A toy robot's right arm is a round shoulder pod with a bent arm and a closed hand, made as two halves; this is the half that faces outward, 100,000 a year. From the pod's middle on the shoulder axis (mm), the inner half meets it on the middle plane, where a lamp lens 1.4 thick is clamped between them; from 25 to 60 below, the seam swings 12 outward. Screws of 2.6 × 8 come from the inner half, their heads seated 2.1 inside the plane at the pod, at y/z 8.3/10.4 and −8.3/−10.4, and on the arm at −1/−41 and −22/−64 (y is to the back). The lens band has a radius of 26.8 and must show to the front, above and below level; the inner half brings the thumb. A child may pull the pod straight outward with 70 N, and the carton leaves 55 outward.

Pod, arm and fingers form one visible surface, so this half is a single white ABS moulding with a 1.3 mm skin, opening outward.

The pull acts on this half, while the shoulder holds the inner one, so the screws carry it across. At the pod, 5.2 mm bosses rest directly on the lens and clamp it. The screws reach 8 − 2.1 − 0.7 = 5.2 mm into them. If the pod's two take the whole 70 N, each bears 35 N. The arm's two bosses also enter the inner half by 1.2 mm and line up the seam.

A 1.6 mm bulkhead closes the pod's ring above the upper arm, and the walls below it are thickened along the seam. Without them the ring would be open where the arm joins it.

Two windows let the lens show, centred 41 degrees above and 29 degrees below the front.

The four fingers belong to this half and are cored from the palm. A plain round core would leave about 3 mm of wall on their backs, over 3 across the wrist, 4 at the hand's edges and over 4 at the tips, and beside a skin of 1.3 they could sink. So the core follows the fingers' backs and the grooves between them, about 1.6 mm under both. It leaves about 2 mm at the wrist, the hand's edges and the tips, where it must still draw straight out of the palm. The forearm's outermost detail is about 37 mm out from the pod's middle.

The part in build123d (millimetres):

```python
"""Right arm outer."""

import math
from bisect import bisect
from collections import namedtuple
from functools import cache
from itertools import accumulate
from build123d import *

SKIN = 1.3
WALL = 1.6
RIB = 1.2
DRAFT, PIN_DRAFT = 0.7, 0.55
LEAD_IN = 0.3
PLAY = 0.2  # of a moulded bearing, across
SNUG = 0.1  # round what lies still in a seat
PILOT, CLEAR, WELL, BOSS = 2.05, 2.8, 5.5, 5.2
PILOT_DEPTH = 19  # at most, so that its core pin stays stiff
SMALL_CLEAR = 2.4
BOSS_SPIGOT = 1.2  # a boss enters its mate so far, and locates the halves
SCREW_SEAT = BOSS_SPIGOT + WALL  # from the joint to the underside of the head
UPPER_ARM = [(-49, -11, 7, -1, 19, 2.4), (-43, -13, 10.5, -5, 19.5, 2.5), (-35, -13.5, 12.5, -7.5, 18, 2.6), (-27, -13.5, 13, -9.7, 15.2, 2.6), (-18, -13, 13, -10.5, 12, 2.6)]
FOREARM = [(-16, -1, 7, 3, 13, 2.4), (-13, -8, 14, -1.5, 19.5, 2.8), (-5, -13.5, 18.5, -4.3, 24, 3), (5, -16, 19.5, -5, 27, 2.8),
           (18, -18.5, 19.5, -5.5, 31, 2.5), (30, -19, 19, -5, 34, 2.3), (41, -18.5, 18.5, -4, 34.5, 2.2)]
ELBOW, ELBOW_BEND = (-2.5, -50), 35  # the forearm points so far below level
CUFF, CUFF_X, CUFF_R = 38, 15, 15.5
ARM_SEAM = (-25, -60, 12)  # between these two heights the seam swings so far outward
GRIP, GRIP_R = (46, 3.5), 21  # the fingers curl round this line, from the elbow and from the pod's middle
FINGERS = [(-34, 15, 12.5, 0.1), (-17, 14.5, 14.3, 0.2), (0, 13.5, 15, 0.4), (17, 12, 15, 0.8), (33, 10.5, 14.8, 1.1), (46, 9.5, 14.4, 1.3),
           (55, 8, 13.8, 1.3), (61, 5.5, 13, 1), (64, 2.4, 12, 0.5)]  # angle, thickness, half height, depth of the grooves
FINGER_CORE = [(-13.4, 38.3, 3), (13.4, 38.3, 3), (13.4, 64.6, 6), (-13.4, 64.6, 6)]  # across the forearm and along it, from the wrist to the fingertips
THUMB_TIP, THUMB_D, THUMB_RISE = (8, 51, 1.5), 10.6, 11
POD = [(-17.3, 0), (-17.3, 17.8), (-14.4, 18.2), (-14, 26.5, 5), (-6, 28.4, 20), (0, 28.6), (11.5, 28.2, 7), (17, 22, 5), (17.6, 18.7), (19.2, 17.5, 1), (19.8, 0)]  # along the axis, radius
POD_ROOM = [(-15.3, 0), (-15.3, 16.3), (-13, 16.6), (-12.7, 25.4, 3.8), (-6, 27.1, 20), (0, 27.3), (10.8, 26.9, 5.8), (15.8, 21.4, 4), (16.4, 17.7), (18, 16.5), (18.5, 0)]
POD_WINDOWS, POD_WINDOW_W = [(41, 27.5), (-29, 17.5)], 14  # angle above the front, and length
POD_BAR = [(-8.3, 0), (-8.3, 3, 0.6), (1.2, 3.2), (1.3, 2.4), (8.5, 2.2, 0.8), (8.5, 0)]
POD_DENT, POD_DENT_X, POD_DENT_WALL = (-32.8, -26.2, -2.7, 2.7, 2), -8.5, 1  # at the inner end of the bar: outline, floor, and the wall behind it
POD_STUD = (8, 18.5, -2.3, 2.3, 2)
ELBOW_GUARD, ELBOW_RING = [(-6, -31, 3), (7, -31, 3), (8, -50), (-9, -50)], 9.5
FOREARM_PLATE, FOREARM_STUD = [(-6, 6, 4), (7, 6, 4), (10, 31, 4), (-10, 31, 4)], (0, 26)
CUFF_BAND, TRIM = 5.5, 0.6  # width of the band at the wrist, and its height
POD_SCREWS, POD_SEAT = [(8.3, 10.4), (-8.3, -10.4)], 1.4
ARM_SCREWS = [(-1, -41), (-22, -64)]
PEG_D = 17
PEG_END = -16.5
DOG, DOG_L, DOG_ANGLES = (5.3, 7.9, -2.3, 2.3), 3.4, (35, 145, 210, 330)  # they key the peg to the arm, one way only
BULKHEAD_Z = -25.2  # it closes the pod's ring over the upper arm
ARM_ROOT = [(10.2, BULKHEAD_Z), (10.3, -30), (11.3, -35), (13, -35), (13, BULKHEAD_Z)]  # under it the walls thicken along the seam, for a pull of 70 N
POD_RIB, POD_RIB_ANGLE = [(8.6, -16), (8.6, -12.6), (25, -1), (27.7, -1), (27.7, -16)], 25  # radius and depth: two ribs carry those walls on to the peg
PEG_BORE = 7.5  # the lamp's finished lead passes it, plug first
PEG_SCREWS = [(0, 6), (0, -6)]
LEAD_FORK, LEAD_X = (-10.4, -8.4, 1.1, 2.3), -11.2  # one prong of the fork in which that lead is glued, and where the lead lies
LENS_WEB = 1.4


def tan(degrees):
    return math.tan(math.radians(degrees))


def polar(radius, degrees, start=(0, 0)):
    return start[0] + radius * math.cos(math.radians(degrees)), start[1] + radius * math.sin(math.radians(degrees))


TOP, FRONT, SIDE = Plane.XY, Plane.XZ, Plane.YZ  # heights run up, toward the front, and toward the robot's left
FORE = Plane((0, *ELBOW), x_dir=(0, *polar(1, 90 + ELBOW_BEND)), z_dir=(1, 0, 0))  # across the forearm, along it, outward
Shell = namedtuple("Shell", "skin room solid hollow", defaults=[None, None])


def mirrored(outline):
    return [(-p[0], *p[1:]) for p in outline[::-1]]


def box(u0, u1, v0, v1, radius=0):
    return [(u0, v0, radius), (u1, v0, radius), (u1, v1, radius), (u0, v1, radius)]


def around(at, width, height, radius=0):
    return box(at[0] - width / 2, at[0] + width / 2, at[1] - height / 2, at[1] + height / 2, radius)


def contour(outline, grow=0.0):
    """The closed wire through an outline's corners, rounded where they give a radius, and moved outward by grow."""
    points = [Vector(p[0], p[1]) for p in outline]
    way = math.copysign(1, sum(a.cross(b).Z for a, b in zip(points, points[1:] + points[:1])))
    corners = []
    for k, p in enumerate(points):
        before, after = p - points[k - 1], points[(k + 1) % len(points)] - p
        a, b = before.normalized(), after.normalized()
        turn = math.atan2(a.cross(b).Z, a.dot(b))
        corner = p + (a + b).cross(Vector(0, 0, way)) * (grow / (1 + a.dot(b)))
        radius, lead = outline[k][2] if len(outline[k]) > 2 else 0, abs(math.tan(turn / 2))
        if radius:
            radius = max(min(radius, 0.45 * min(before.length, after.length) / lead) + grow * way * math.copysign(1, turn), 0.1)
            corners.append((corner - a * radius * lead, corner + (b - a).normalized() * radius * (1 / math.cos(turn / 2) - 1), corner + b * radius * lead))
        else:
            corners.append((corner,))
    edges = []
    for corner, following in zip(corners, corners[1:] + corners[:1]):
        if len(corner) > 1:
            edges.append(Edge.make_three_point_arc(*corner))
        edges.append(Edge.make_line(corner[-1], following[0]))
    return Wire(edges)


def pad(plane, outline, start, end, draft=DRAFT, true=None, grow=0.0):
    """An outline extruded between two heights over a plane. It narrows toward end by its draft, and has its true size at start, or at the height true."""
    true, way = start if true is None else true, math.copysign(1, end - start)
    first, last = (plane.offset(h) * contour(outline, grow - tan(draft) * (h - true) * way) for h in (start, end))
    return Solid.make_loft([first, last], ruled=True) if draft else Solid.extrude(Face(first), plane.z_dir * (end - start))


def turned(profile, plane=TOP):
    """A profile (along, radius) revolved about a plane's normal."""
    sketch = Plane(plane.origin, x_dir=plane.z_dir, z_dir=plane.z_dir.cross(plane.x_dir))
    return Solid.revolve(Face(sketch * contour(profile)), 360, Axis(plane.origin, plane.z_dir))


def standing(plane, at, start, end):
    return Plane(plane.from_local_coords((*at, start)), x_dir=plane.x_dir * 0.6 + plane.y_dir * 0.8, z_dir=plane.z_dir * math.copysign(1, end - start))


def post(plane, at, diameter, tip, root, bore=0.0, draft=DRAFT):
    """A round boss that widens from its tip to its root. A bore in it has a lead-in, and its true size 3 further in."""
    length, outer = abs(root - tip), diameter / 2
    inside = [(length, 0), (0, 0)]
    if bore:
        depth = min(length - 0.2, PILOT_DEPTH)
        inside = [(length, 0), (depth, 0), *((z, bore / 2 + (3 - z) * tan(PIN_DRAFT)) for z in (depth, LEAD_IN)), (0, bore / 2 + LEAD_IN)]
    return turned([(0, outer), (length, outer + length * tan(draft)), *inside], standing(plane, at, tip, root))


def hole(plane, at, diameter, mouth, floor, lead=LEAD_IN, draft=0.0):
    """What a core pin leaves: a hole with a lead-in at its mouth, and its true size at its floor."""
    depth, radius = abs(floor - mouth), diameter / 2
    wide = radius + depth * tan(draft)
    entry = [(-0.2, wide + lead + 0.2), (lead, wide)] if lead else [(-0.2, wide)]
    return turned([(-0.2, 0), *entry, (depth, radius), (depth, 0)], standing(plane, at, mouth, floor))


def blend(rows, count):
    """Rows at even steps, on smooth curves that pass through the given ones and never overshoot them."""
    steps = [math.hypot(b[0] - a[0], max(abs(v - u) for u, v in zip(a[1:5], b[1:5]))) for a, b in zip(rows, rows[1:])]
    rates = [[(v - u) / h for u, v in zip(a, b)] for a, b, h in zip(rows, rows[1:], steps)]
    slopes = [rates[0], *([2 * p * q / (p + q) if p * q > 0 else 0 for p, q in zip(a, b)] for a, b in zip(rates, rates[1:])), rates[-1]]
    run, out = [0, *accumulate(steps)], []
    for i in range(count):
        s = i * run[-1] / (count - 1)
        k = min(bisect(run, s), len(steps)) - 1
        t, h = (s - run[k]) / steps[k], steps[k]
        out.append([(1 + 2 * t) * (1 - t) ** 2 * a + t * (1 - t) ** 2 * h * p + t * t * (3 - 2 * t) * b + t * t * (t - 1) * h * q
                    for a, b, p, q in zip(rows[k], rows[k + 1], slopes[k], slopes[k + 1])])
    return out


def sunk(rows, depth):
    """The rows of the surface that lies depth under the given one; a negative depth lies over it."""
    fine, out = blend(rows, 601), []
    first, last = rows[0][0] + 0.97 * depth, rows[-1][0] - 0.97 * depth
    for row in fine[::25]:
        at = first + (row[0] - rows[0][0]) * (last - first) / (rows[-1][0] - rows[0][0])
        near = [(r, math.sqrt(depth ** 2 - (r[0] - at) ** 2)) for r in fine if abs(r[0] - at) < abs(depth)]
        sizes = [max(r[i] + reach for r, reach in near) if (i % 2 == 1) == (depth > 0) else min(r[i] - reach for r, reach in near) for i in range(1, 5)]
        out.append((at, *sizes, row[5]))
    return out


def section(row, side, plane, seam, past):
    """One half of a row's outline. It leans in from the parting for draft, and runs on behind the parting by past."""
    at, low, high, power = row[0], row[1], row[2], row[5]
    rims = [seam(plane.from_local_coords((u, at, 0)).Z) for u in (low, high)]
    rise = side * (row[4 if side > 0 else 3] - sum(rims) / 2) + past
    lean = min(3 * tan(DRAFT) * rise / (high - low), 0.3)

    def width(h):
        return (1 - lean * h) * max(1 - h ** power, 0) ** (1 / power)

    fine = []
    for k in range(201):
        h = math.sin(k * math.pi / 200) ** (2 / power) if 0 < k < 200 else 0
        u = math.copysign(width(h), 100 - k) / width(past / rise) / 2
        fine.append(Vector((low + high) / 2 + u * (high - low), at, sum(rims) / 2 + u * (rims[1] - rims[0]) + side * (rise * h - past)))
    run = [0, *accumulate((b - a).length for a, b in zip(fine, fine[1:]))]
    spots = [(bisect(run, s := run[-1] * k / 14) - 1, s) for k in range(1, 14)]
    points = [fine[0], *(fine[i] + (fine[i + 1] - fine[i]) * ((s - run[i]) / (run[i + 1] - run[i])) for i, s in spots), fine[-1]]
    ways = [(b - a).normalized() * (run[-1] / 14) for a, b in (fine[:2], fine[-2:])]
    return plane * Wire([Edge.make_spline(points, ways, parameters=list(range(15)), scale=False), Edge.make_line(points[-1], points[0])])


def flat_seam(z):
    return 0


def arm_seam(z):
    top, bottom, out = ARM_SEAM
    return out * math.sin(math.pi / 2 * min(max((top - z) / (top - bottom), 0), 1))


def body(rows, side, depth=0.0, plane=FRONT, seam=flat_seam, past=2.0):
    """The half of a sculpted body on one side of its parting, or of the body that lies depth under its surface."""
    return Solid.make_loft([section(row, side, plane, seam, past + depth / 10) for row in blend(sunk(rows, depth) if depth else rows, 15)])


def beyond(side, seam=None):
    """All that lies on the other side of a parting: between front and back, or between left and right along a seam."""
    if seam is None:
        return pad(FRONT, around((0, 0), 400, 400), 0, -side * 150, 0)
    with BuildPart() as other:
        with BuildSketch(FRONT):
            with BuildLine():
                top, bottom = (seam(200), 200), (seam(-200), -200)
                if seam is arm_seam:
                    swing = [(seam(z), z) for z in range(ARM_SEAM[0], ARM_SEAM[1] - 1, -5)]
                    Line(top, swing[0])
                    Spline(*swing)
                    Line(swing[-1], bottom)
                else:
                    Line(top, bottom)
                Polyline(bottom, (-side * 200, -200), (-side * 200, 200), top)
            make_face()
        extrude(amount=200, both=True)
    return other.part


def bosses(plane, side, places, joint, spigot=BOSS_SPIGOT):
    """The bosses inside a half. Screws go in from side -1, whose bosses have sockets; those of side +1 enter them."""
    out = []
    for at in places:
        level = joint(at[1])
        if side > 0:
            out.append(post(plane, at, BOSS, level - spigot, level + 45, PILOT))
        else:
            boss = post(plane, at, WELL + 2.6, level, level - 45)
            out.append(boss - hole(plane, at, BOSS + PLAY, level, level - spigot) if spigot else boss)
    return out


def wells(plane, places, joint, seat=SCREW_SEAT):
    """The holes for the screws and their heads."""
    profile = [(0, 0), (0, CLEAR / 2), (seat, CLEAR / 2), (seat, WELL / 2), (45, WELL / 2 + (45 - seat) * tan(DRAFT)), (45, 0)]
    return [turned(profile, standing(plane, at, joint(at[1]), -100)) for at in places]


def moulding(shell):
    with BuildPart() as half:
        add(shell.skin)
        add(shell.room, mode=Mode.SUBTRACT)
        if shell.solid:
            add(shell.solid - shell.hollow)
    return half.part


def finger_section(angle, thick, high, groove, wall=0.0):
    """Across the four fingers, at that angle round the grip; or across their core, which lies a wall under their backs and widens toward the palm."""
    along, out = polar(GRIP_R, 90 - angle, GRIP)
    across = Plane(FORE.from_local_coords((0, along, out)), x_dir=FORE.z_dir * math.cos(math.radians(angle)) + FORE.y_dir * math.sin(math.radians(angle)),
                   z_dir=FORE.y_dir * math.cos(math.radians(angle)) - FORE.z_dir * math.sin(math.radians(angle)))
    t, edges = thick / 2 - wall, []
    foot = (-12, 1.3 * (high - wall)) if wall else (-t, high / 2)
    for up in (high, -high):
        if wall:
            shoulder = (0.62 * t, 0.93 * math.copysign(high - wall, up))
            edges.append(Edge.make_three_point_arc((t - groove, up / 2), (0.95 * t, 0.68 * up), shoulder))
            edges.append(Edge.make_line(shoulder, (foot[0], math.copysign(foot[1], up))))
        else:
            edges.append(Edge.make_spline([Vector(t - groove, up / 2), Vector(0.95 * t, 0.68 * up), Vector(0.62 * t, 0.92 * up), Vector(0, up), Vector(-0.72 * t, 0.88 * up), Vector(-t, up / 2)], parameters=list(range(6))))
        edges.append(Edge.make_three_point_arc((t - groove, up / 2), (t, up / 4), (t - groove, 0)))
    return across * Wire([*edges, Edge.make_line(foot, (foot[0], -foot[1]))])


@cache
def arm_shell(side):
    def forearm(depth):
        return body(FOREARM, side, depth, FORE, arm_seam, 4)

    def past_cuff(depth):
        cuff = Plane(FORE.from_local_coords((0, CUFF - depth, CUFF_X)), x_dir=(-side, 0, 0), z_dir=FORE.y_dir)
        return turned([(0.8, 0), (0.2, CUFF_R - depth / 3), (-9, CUFF_R + 12), (40, CUFF_R + 12), (40, 0)], cuff)

    axis, seam = Plane(Vector(), x_dir=(0, 0, -1), z_dir=(1, 0, 0)), ARM_SEAM[2]
    profile = Plane(FORE.from_local_coords((-24, 0, 0)), x_dir=FORE.y_dir, z_dir=FORE.x_dir)  # along the forearm, and outward

    def pod_joint(z):
        return side * LENS_WEB / 2

    with BuildPart() as skin:
        add(forearm(0))
        if side > 0:
            add(pad(FORE, FOREARM_PLATE, 20, 40, 5, true=32) & forearm(-1.3))
            add(post(FORE, FOREARM_STUD, 6, 36.8, 32.5, draft=5))
            add(pad(FORE, around(FOREARM_STUD, 1.2, 8), 35.6, 38, -5), mode=Mode.SUBTRACT)
        add(pad(FORE, box(-30, 30, CUFF - CUFF_BAND, CUFF + 2), seam - side * 8, seam + side * 30, true=seam) & forearm(-TRIM))
        add(past_cuff(0), mode=Mode.SUBTRACT)
        add(body(UPPER_ARM, side, 0, SIDE, arm_seam, 3.3))
        if side > 0:
            add(pad(SIDE, ELBOW_GUARD, 13, 25, 4, true=20) & body(UPPER_ARM, side, -2.4, SIDE, arm_seam, 3.3))
        else:
            add(post(SIDE, ARM_SCREWS[0], ELBOW_RING, -7.2, -1, draft=6))
        add(turned(POD, axis))
        add(turned(POD_BAR, Plane((0, -28, 0), x_dir=(0, 1, 0), z_dir=(1, 0, 0))))
        if side > 0:
            add([pad(SIDE.rotated((45 + 90 * k, 0, 0)), box(*POD_STUD), 17, 23.3, 8, true=21) for k in range(4)])
            add([post(SIDE, polar(10.3, 45 + 90 * k), 2, 21, 25, draft=5) for k in range(4)], mode=Mode.SUBTRACT)
        else:
            add(pad(SIDE, box(*POD_DENT), POD_DENT_X, -20, -3), mode=Mode.SUBTRACT)
            add(hole(SIDE, (0, 0), PEG_D + SNUG, POD[0][0], PEG_END), mode=Mode.SUBTRACT)
            add([pad(SIDE.rotated((angle, 0, 0)), box(*DOG, 0.3), PEG_END - 0.5, -12, true=PEG_END, grow=0.08) for angle in DOG_ANGLES], mode=Mode.SUBTRACT)
            add([hole(SIDE, (0, 0), PEG_BORE, PEG_END, -12, 0), *(hole(SIDE, at, SMALL_CLEAR, PEG_END, -12, 0) for at in PEG_SCREWS)], mode=Mode.SUBTRACT)
            add(wells(SIDE, POD_SCREWS, pod_joint, POD_SEAT) + wells(SIDE, ARM_SCREWS, arm_seam), mode=Mode.SUBTRACT)
    with BuildPart() as room:
        add(forearm(SKIN))
        add(past_cuff(SKIN + 0.4), mode=Mode.SUBTRACT)
        add(body(UPPER_ARM, side, SKIN, SIDE, arm_seam, 3.3))
        add(turned(POD_ROOM, axis))
        add(pad(SIDE, around((0, BULKHEAD_Z), 30, WALL), -side, side * 20, -0.55), mode=Mode.SUBTRACT)
        add([pad(SIDE, outline, -side * 8, side * 20, -0.55, true=0) for outline in (ARM_ROOT, mirrored(ARM_ROOT))], mode=Mode.SUBTRACT)
        if side < 0:
            add(post(SIDE, (0, 0), PEG_D + 2.4, PEG_END + DOG_L, PEG_END), mode=Mode.SUBTRACT)
            add(pad(SIDE, box(*POD_DENT), POD_DENT_X + POD_DENT_WALL, PEG_END, -3, true=POD_DENT_X, grow=POD_DENT_WALL), mode=Mode.SUBTRACT)
            add([pad(SIDE, box(*LEAD_FORK[:2], way * LEAD_FORK[2], way * LEAD_FORK[3]), LEAD_X + 2.5, PEG_END, -DRAFT) for way in (1, -1)], mode=Mode.SUBTRACT)
            for way in (1, -1):
                spoke = SIDE.rotated((way * POD_RIB_ANGLE - 90, 0, 0))
                blank = pad(spoke, box(0, 30, -RIB / 2, RIB / 2), 0, -17, -PIN_DRAFT, true=-6)
                add(blank & pad(Plane(Vector(), spoke.x_dir, -spoke.y_dir), POD_RIB, -2, 2, 0), mode=Mode.SUBTRACT)
        for angle, length in POD_WINDOWS:
            window = Plane(Vector(), x_dir=(1, 0, 0), z_dir=(0, *polar(1, 180 - angle)))
            half = [(0, -length / 2), (POD_WINDOW_W / 2, 0.15 - length / 2, 3), (POD_WINDOW_W / 2, length / 2 - 0.15, 3), (0, length / 2)]
            add(pad(window, half + mirrored(half[1:3]), 20, 33, 0))
        add(beyond(side, arm_seam))
        add(pad(FORE, around((-1, CUFF - 1), 13, 7, 1), seam - side, seam + side * 4.5, 3))  # the hole in the palm
        if side > 0:  # round hand and thumb the parting steps up to their middles
            curl = [polar(GRIP_R, 90 - angle, GRIP) for angle in range(-15, 56, 10)]
            step = [(CUFF - 0.2, seam - 2), (CUFF + 0.1, curl[0][1] - 0.6), *curl, (75, curl[-1][1]), (75, seam - 2)]
        else:
            step = [(CUFF - 0.2, seam + 2), (CUFF + 0.1, THUMB_TIP[2]), (65, THUMB_TIP[2]), (65, seam + 2)]
        add(pad(profile, step, 0, 48, 0))
        add(bosses(SIDE, side, POD_SCREWS, pod_joint, 0) + bosses(SIDE, side, ARM_SCREWS, arm_seam), mode=Mode.SUBTRACT)
    if side > 0:  # fingers and thumb are cored from the palm
        solid = Solid.make_loft([finger_section(*row) for row in FINGERS])
        rows = [(-40, *FINGERS[0][1:]), *FINGERS[1:7], (70, *FINGERS[6][1:])]  # the core's curl runs on past both ends of the fingers
        hollow = pad(FORE, FINGER_CORE, seam - 1, 35, 1.5) & Solid.make_loft([finger_section(*row, WALL) for row in rows])
    else:
        thumb = Plane(FORE.from_local_coords(THUMB_TIP), x_dir=FORE.y_dir + FORE.x_dir * tan(THUMB_RISE), z_dir=(1, 0, 0))
        with BuildPart() as capsule:
            with BuildSketch(thumb):
                with Locations((-10, 0)):
                    SlotCenterToCenter(20, THUMB_D)
                split(bisect_by=FRONT)
            revolve(axis=Axis(thumb.origin, thumb.x_dir))
        solid, hollow = capsule.part, pad(thumb, box(-10, 1.5, -2.3, 2.3, 2), 7, -2.4, 2)
    return Shell(skin.part, room.part, solid & past_cuff(1.1), hollow)


@cache
def make_left_arm_outer():
    return moulding(arm_shell(1))


part = make_left_arm_outer()

with BuildPart() as opposite:
    add(part)
    mirror(about=SIDE, mode=Mode.REPLACE)

result = opposite.part
```
